- Rigid core of a prosthetic thumb's end segment; a link curls it about 20°.
- Datum: end joint axis; z to the tip, y to the gripping side.
- Frame: fork 12.4 mm wide, with a fixed 3 mm pin through the joint. A motor ends 6.7 mm behind the axis, and its lead passes between.
- Link: 3 mm thick, on a 2 x 10 mm pin at y 6.3, z -0.55; a knurl at one end of the pin, 0.08 mm over, holds it in this part.
- Rubber tip: bonded on, about 20 mm wide, ends at z 29.5; it needs a core inside it from z 14. On the gripping side it also runs back to z 7.2, above y 3.6.
- Load: 40 N on the gripping face, as far out as z 29.5, so up to 190 N in the link.
- Everyday wear, -5 to 45 °C. 600 a year.

The joint has only 6.7 mm behind it, shared with a cable. The tongue is therefore rounded at 4.6 mm about the axis, which leaves 2.1 mm, and the roof of its slot is cut back where the lead passes.

PA6-GF30 is stiff enough and runs on the hardened pin without a bush: two cheeks, together 7.8 mm long, see 190 / (3 × 7.8) = 8 MPa. The link's pin presses at about 16 MPa. It is moulded, with both bores reamed afterwards. The tongue is 12 mm wide, for 0.2 mm play each side.

A slot of 4.3 mm takes the link and opens to the gripping side, as does the pocket that evens the walls. The tip's core is a flat blade, about 11 mm wide, 3.6 mm thick at the root and 9 mm long. With 40 N at the far end its root sees 620 / 23 = 27 MPa.

CAD program (build123d, mm):

```python
"""Thumb distal.

The fingers' end segment shares this code: FINGER_END and what serves it alone, such as the spring's room and the sleeve, build nothing here.
"""

import functools
import math
from bisect import bisect
from collections import namedtuple
from itertools import accumulate
from build123d import *

SIDE, PLAN = Plane.YZ, Plane.XZ
X = Vector(1, 0, 0)
Bore = namedtuple("Bore", "at way d depth kind mouth blind pitch", defaults=("drilled", 0, False, 0))
PITCH = {2: 0.4, 3: 0.5, 4: 0.7, 6: 1, 11: 0.5, 20: 1}
DRAFT = 1.5
PIN = 2
AXLE = 3
RUN = 0.06
DISTAL_ROWS = [(6.5, -6.8, 6.8, -6.9, 6.4, 2.5), (14, -6.6, 6.6, -6.6, 6.4, 2.4), (21, -6.2, 6.2, -6.1, 7.4, 2.3), (26.5, -5.7, 5.7, -4.7, 9, 2.4), (29, -5.5, 5.5, -3.8, 8.6, 2.4),
               (36.5, -4.8, 4.8, -1.1, 4.6, 2.6)]  # the pulp slopes 28 degrees toward the nail, and so lies flat on the thumb's
DISTAL_R, TIP_SEAM, TIP_FLOOR, TIP_DOME = 6.6, 21, 3.6, 3.5
DISTAL_TONGUE = 10.6
CURL_PIN = (4.4, 3.7)
LINK_SLOT = 1.8
SPRING_ROOM, SLEEVE, DISTAL_ROOF = 7.5, (5, 10), -4.5  # the sleeve is the spring's arbor and the middle joint's bearing
COIL_ROOM, LEG_ROOM, LUG_END = 3.7, 2.2, 6.3
BLADE = (4, (-3.4, TIP_FLOOR), (0.8, TIP_FLOOR), 9)  # carries the rubber tip: width, y at its root and at its end, length
THUMB_CURL_PIN = (6.2, 1.2)
THUMB_BACK = 16  # the open end joint stands so far back from straight, which turns its pulp to the fingertips
THUMB_TONGUE = 12
THUMB_TIP_R = 4.6
THUMB_TIP_SEAM = 14
THUMB_BLADE = (11, (-4.6, -1), (-4.2, -1.4), 9)
THUMB_TIP_ROWS = [(5.2, -9.4, 9.4, -7, 8.2, 2.6), (12, -10, 10, -7, 8.6, 2.6), (18, -10.2, 10.2, -7, 7.4, 2.6), (23, -10.2, 10.2, -6.9, 3.4, 2.8), (29.5, -9.4, 9.4, -6.8, -2.4, 3)]  # the pulp slopes 41 degrees


def turned(point, degrees):
    """A point (y, z) after its segment has closed by so many degrees."""
    c, s = math.cos(math.radians(degrees)), math.sin(math.radians(degrees))
    return point[0] * c + point[1] * s, point[1] * c - point[0] * s


def plus(a, b, times=1):
    return tuple(u + times * v for u, v in zip(a, b))


def outline(*corners):
    """A face with these corners, (u, v) or (u, v, radius)."""
    points, runs = [Vector(*c[:2]) for c in corners], []
    for k, corner in enumerate(corners):
        p, radius = points[k], corner[2] if len(corner) > 2 else 0
        a, b = (points[k - 1] - p).normalized(), (points[(k + 1) % len(points)] - p).normalized()
        half = math.radians(a.get_angle(b)) / 2
        runs.append((p + a * (radius / math.tan(half)), p + (a + b).normalized() * (radius / math.sin(half) - radius), p + b * (radius / math.tan(half))) if radius else (p,))
    return closed(runs)


def belt(*wheels):
    """A face bounded like a belt laid anticlockwise round these wheels (u, v, radius); a negative radius presses it in."""
    normals, runs = [], []
    for a, b in zip(wheels, wheels[1:] + wheels[:1]):
        normals.append(math.atan2(b[1] - a[1], b[0] - a[0]) - math.acos((a[2] - b[2]) / math.dist(a[:2], b[:2])))
    for k, (u, v, radius) in enumerate(wheels):
        sweep = (normals[k] - normals[k - 1]) % math.copysign(math.tau, radius)
        runs.append([Vector(u + radius * math.cos(t), v + radius * math.sin(t)) for t in (normals[k - 1], normals[k - 1] + sweep / 2, normals[k])][:3 if radius else 1])
    return closed(runs)


def closed(runs):
    """The face inside arcs (three points) and corners (one), joined by straight lines."""
    edges = []
    for run, after in zip(runs, runs[1:] + runs[:1]):
        edges += [Edge.make_three_point_arc(*run)] if len(run) == 3 else []
        edges += [Edge.make_line(run[-1], after[0])] if (after[0] - run[-1]).length > 1e-6 else []
    face = Face(Wire(edges))
    return face if face.normal_at().Z > 0 else -face


def between(rows, places, place):
    """The row at a place, on curves that pass through the given rows and never overshoot them."""
    rates = [[(v - u) / (q - p) for u, v in zip(a, b)] for a, b, p, q in zip(rows, rows[1:], places, places[1:])]
    slopes = [rates[0], *([2 * p * q / (p + q) if p * q > 0 else 0 for p, q in zip(a, b)] for a, b in zip(rates, rates[1:])), rates[-1]]
    k = min(max(bisect(places, place) - 1, 0), len(rows) - 2)
    h = places[k + 1] - places[k]
    t = (place - places[k]) / h
    return [(1 + 2 * t) * (1 - t) ** 2 * a + t * (1 - t) ** 2 * h * p + t * t * (3 - 2 * t) * b + t * t * (t - 1) * h * q for a, b, p, q in zip(rows[k], rows[k + 1], slopes[k], slopes[k + 1])]


def row_at(rows, z):
    return between(rows, [r[0] for r in rows], z)


def arch(x0, x1, height, across, upward, count):
    """Points (x, height) at even steps along a full arch, whose sides lean in by the draft."""
    rise = [(t, abs(math.sin(t)) ** (2 / upward)) for t in (k * math.pi / 600 for k in range(601))]
    fine = [((x0 + x1) / 2 + ((x1 - x0) / 2 - abs(height) * r * math.tan(math.radians(DRAFT))) * math.copysign(abs(math.cos(t)) ** (2 / across), math.cos(t)), height * r) for t, r in rise]
    run = [0, *accumulate(map(math.dist, fine, fine[1:]))]
    spots = [(bisect(run, s := run[-1] * k / count) - 1, s) for k in range(1, count)]
    return [(x1, 0), *(plus(fine[i], plus(fine[i + 1], fine[i], -1), (s - run[i]) / (run[i + 1] - run[i])) for i, s in spots), (x0, 0)]


def curve(points, z, y=0):
    """A smooth edge through an arch's points, standing on y."""
    step, lean = math.dist(points[0], points[1]), math.tan(math.radians(DRAFT))
    ways = [Vector(-lean, way * math.copysign(1, points[1][1])) * step for way in (1, -1)]
    return Edge.make_spline([Vector(x, y + h, z) for x, h in points], ways, parameters=list(range(len(points))), scale=False)


def section(row, widest=None, palm=None):
    z, x0, x1, y0, y1, n = row
    y = (y0 + y1) / 2 if widest is None else widest
    return Wire([curve(arch(x0, x1, edge - y, full, full, 12), z, y) for edge, full in ((y0, n), (y1, palm or n))])


def limb(rows, wall=0, domes=(0, 0), widest=None, palm=None, steps=14, at=Plane.XY):
    """A smooth solid along z through rows, less a wall all round. domes: the depths over which its ends close; widest: the y of its widest line; palm: the fullness on the +y side."""
    rows = [(z, x0 + wall, x1 - wall, y0 + wall, y1 - wall, n) for z, x0, x1, y0, y1, n in rows]
    for way, depth in zip((1, -1), domes):
        (end, *size), *rest = rows[::way]
        cap = [] if depth else [(end - way * bool(wall), *size)]
        for f in (0.12, 0.25, 0.4, 0.55, 0.7, 0.82, 0.92, 0.98, 1) if depth else ():
            z, x0, x1, y0, y1, n = row_at(rows, end + way * (wall + (depth - wall) * (1 - math.sqrt(1 - f * f))))
            x, y = (x0 + x1) / 2, (y0 + y1) / 2
            cap.append((z, x + (x0 - x) * f, x + (x1 - x) * f, y + (y0 - y) * f, y + (y1 - y) * f, n))
        rows = [*cap, *rest][::way]
    run = [0, *accumulate(math.hypot(b[0] - a[0], max(abs(v - u) for u, v in zip(a[1:5], b[1:5]))) for a, b in zip(rows, rows[1:]))]
    return Solid.make_loft([at * section(between(rows, run, run[-1] * k / steps), widest, palm) for k in range(steps + 1)])


def through(face, y0, y1, lean=0):
    """A plan outline drawn out from y0 to y1; it drops toward the wrist by lean degrees."""
    return Solid.extrude(PLAN.offset(-y0) * face, (0, y1 - y0, -abs(y1 - y0) * math.tan(math.radians(lean))))


def spun(*corners, at=Plane.XY):
    """A profile (radius, z) turned about z."""
    return at * Solid.revolve(PLAN * outline(*corners), 360, Axis.Z)


def pitch_of(hole):
    return (hole.pitch or PITCH[hole.d]) if hole.kind == "tapped" else 0


def bored(holes):
    """What these holes take away: lead-in, bore, and under a blind thread the core hole with its point."""
    solids = []
    for h in holes:
        r, core, floor = h.d / 2, (h.d - pitch_of(h)) / 2, h.depth + 2.5 * pitch_of(h) * h.blind
        mouth = [(h.mouth / 2, 0), (r, h.mouth / 2 - r)] if h.mouth else [(r, 0)]
        below = [(core, h.depth), (core, floor)] if floor > h.depth else []
        solids.append(spun((0, 0), *mouth, (r, h.depth), *below, (0, floor + core * math.tan(math.radians(20)) * (h.blind and h.kind != "flat")), at=Plane(h.at, z_dir=h.way)))
    return solids


def pin_hole(at, width, d, lead=0.3):
    """A reamed hole across a piece of this width, at (y, z)."""
    return Bore((width / 2, *at), -X, d, width, "reamed", (d + 2 * lead) * bool(lead))


def drafted(width, y0, y1, z0, z1, taper=1):
    """A block that is so wide at y0 and narrows all round toward y1."""
    less = abs(y1 - y0) * math.tan(math.radians(taper))
    return Solid.make_loft([Wire.make_polygon([(s * (width / 2 - e), y, z) for s, z in ((-1, z0 + e), (1, z0 + e), (1, z1 - e), (-1, z1 - e))]) for y, e in ((y0, 0), (y1, less))], ruled=True)


Phalanx = namedtuple("Phalanx", "rows pad tongue radius bore pin room roof seam blade")  # pad: the fullness of its gripping side
FINGER_END = Phalanx(tuple(DISTAL_ROWS), 2.8, DISTAL_TONGUE, DISTAL_R, SLEEVE[0], CURL_PIN, SPRING_ROOM, DISTAL_ROOF, TIP_SEAM, BLADE)
THUMB_END = Phalanx(tuple(THUMB_TIP_ROWS), 5, THUMB_TONGUE, THUMB_TIP_R, AXLE + RUN, turned(THUMB_CURL_PIN, THUMB_BACK), 4, -3, THUMB_TIP_SEAM, THUMB_BLADE)


@functools.cache
def phalanx_skin(end):
    return limb(end.rows, domes=(0, TIP_DOME), palm=end.pad, steps=24)


def rubber_zone(end):
    """Where the last segment is rubber: all round beyond the seam, and along its gripping side."""
    heel = end.rows[0][0] + 2
    return Solid.extrude(SIDE.offset(-12) * outline((-12, end.seam - 0.3), (TIP_FLOOR, end.seam), (TIP_FLOOR, heel), (14, heel - 0.3), (14, 45), (-12, 45)), X * 24)


def blade(end):
    """The wedge that carries the rubber tip."""
    width, root, tip, long = end.blade
    side = outline((root[0], end.seam - 1), (root[1], end.seam - 1), (tip[1], end.seam + long), (tip[0], end.seam + long - 0.3, 1))
    return Solid.extrude(SIDE.offset(-10) * side, X * 20) & drafted(width, TIP_FLOOR + 1, -6, 0, 45)


def phalanx_room(end):
    """The link's slot and the pockets that keep the walls even; they open toward the gripping side."""
    start, half = end.rows[0][0], end.rows[1][2]
    pocket = drafted(2 * (half - 3), 12, end.roof, start + 2.8, end.seam - 2)
    if end is THUMB_END:
        return [drafted(end.room + 0.3, 12, end.roof, -12, start + 4, 0.5), pocket]
    return [drafted(LINK_SLOT + 0.15, 12, 0, -1, start + 2, 0.5), drafted(end.room + 0.3, 12, end.roof, LUG_END, start + 4, 0.5), pocket]


def spring_room():
    """Open toward the knuckle: the room for the coil and its rear leg, and the tunnel under the lugs for its front leg."""
    top, half = DISTAL_ROOF + LEG_ROOM, SPRING_ROOM / 2
    with BuildPart() as room:
        with BuildSketch(SIDE):
            add(outline((DISTAL_ROOF - 0.15, -9), (12, -9), (12, 0), (top + 0.1, 0), (top, LUG_END + 1), (DISTAL_ROOF + 0.02, LUG_END + 1)))
            Circle(COIL_ROOM)
        extrude(amount=half + 1, both=True)
        add(through(outline((-half - 0.15, -9), (half + 0.15, -9), (half, LUG_END + 1), (-half, LUG_END + 1)), -12, 14), mode=Mode.INTERSECT)
    return room.part


def roof_notch(end):
    """Ends the roof where the spring's rear leg, or the thumb's motor lead, passes."""
    return drafted(end.room + 0.3, -10, end.roof + 0.5, -12, -3, 0.5)


def phalanx_holes(end):
    return [pin_hole((0, 0), end.tongue, end.bore), pin_hole(end.pin, end.tongue, PIN)]


def phalanx_moulding(end):
    start = end.rows[0][0]
    side = belt((0, 0, end.radius), (*end.pin, 2.4), (3.5, start + 1.5, 0), (end.roof + 0.5, start + 1.5, 0), (end.roof - 0.6, start, 0))
    section = outline((-end.tongue / 2, 0), (0.12 - end.tongue / 2, -10), (end.tongue / 2 - 0.12, -10), (end.tongue / 2, 0), (end.tongue / 2 - 0.12, 10), (0.12 - end.tongue / 2, 10))
    with BuildPart() as moulding:
        extrude(SIDE * side, 10, both=True)
        extrude(section, 20, both=True, mode=Mode.INTERSECT)  # draft from the parting
        add(phalanx_skin(end) - rubber_zone(end))
        add(blade(end))
        add([*phalanx_room(end), roof_notch(end)], mode=Mode.SUBTRACT)
        if end is FINGER_END:
            add(spring_room(), mode=Mode.SUBTRACT)
    return moulding.part


end = THUMB_END

with BuildPart() as segment:
    add(phalanx_moulding(end))
    add(bored(phalanx_holes(end)), mode=Mode.SUBTRACT)

result = segment.part
```
